- Joins four points on the DC panel of a charging column: the module group's supply, a fuse, a support and a contactor that shares power with the second outlet.
- Datum: x to the right from the column's middle line, which lies 25 mm left of the panel's own; height from the panel's mid-height.
- M8 points: fuse with an insulator behind it, x = 130, height 365; supply bar, lapped from behind, x = 206, height 365; insulator, x = 206, height 210; contactor stud, x = 206, height 20.
- All four seats lie in one plane, 65 mm before the panel.
- 250 A continuous to the fuse, or 250 A down to the contactor. Up to 950 V DC.
- Negative bars pass at x = 255 and beyond, and at height 402 and above. Air gap at least 8 mm.
- The lower half of the panel mirrors the upper, so 2,000 a year of one design.

Since all four seats share a plane, the bar can stay flat. I cut it as one L from 5 mm copper ETP and tin its joints. Two straight bars would need another bolted joint, with its own heat and one more bolt to check.

Both limbs are 30 wide. Beside a 9 mm hole, 21 x 5 = 105 mm² is left, and 250 A gives 2.4 A/mm² there. The short limb runs from the fuse to the supply bar, the long one down to the contactor, with the insulator holding it on the way.

The edges stay 34 mm from the negative bars sideways and at least 22 mm below them. The foot ends 12 mm past the contactor stud, at height 8. The same bar turned over serves the lower half, and the two feet then stand 16 mm apart, twice the air gap required. The inner corner has a radius of 4.

CAD program (build123d, mm):

```python
"""Plus bar. y is the height; z = 0 is the middle of its thickness, 67.5 before the panel."""

from build123d import *

CUT = Mode.SUBTRACT
BAR, BAR_T, RISER_X = 30, 5, 206
STUDS_APART = 40
FUSE_PITCH = 100
ROWS, SHARE_X = (365, 440), (RISER_X, 270)  # plus, minus; rows lie this far above and below the panel's mid-height
FUSE_X = 80
LEG_POST = 210


def level(z):
    """Sketch in x and y, extrude upward."""
    return Plane.XY.offset(z)


def outline(points):
    """A polygon; a third number rounds that corner."""
    with BuildSketch() as sketch:
        Polygon(*[p[:2] for p in points], align=None)
        for p in points:
            if len(p) == 3:
                fillet(sketch.vertices().sort_by_distance((p[0], p[1], 0))[0], p[2])
    return sketch.sketch


def prism(plane, sketch, depth, mode=Mode.ADD, taper=0):
    extrude(plane * sketch, abs(depth), dir=plane.z_dir * (1 if depth > 0 else -1), taper=taper, mode=mode)


def drill(places, d, depth):
    """Holes that run from each place against its z, as a screw does."""
    with Locations(places):
        Cylinder(d / 2, depth, align=(Align.CENTER, Align.CENTER, Align.MAX), mode=CUT)


pole = 0

x, row, start, end, h = SHARE_X[pole], ROWS[pole], FUSE_X + FUSE_PITCH / 2, STUDS_APART / 2, BAR / 2
with BuildPart() as bar:
    shape = [(start - h, row - h), (x - h, row - h, 4), (x - h, end - 12), (x + h, end - 12), (x + h, row + h, 4), (start - h, row + h)]
    prism(level(-BAR_T / 2), outline(shape), BAR_T)
    drill([Pos(*spot, BAR_T) for spot in ((start, row), (RISER_X, row), (x, LEG_POST), (x, end))], 9, 2 * BAR_T)

result = bar.part
```
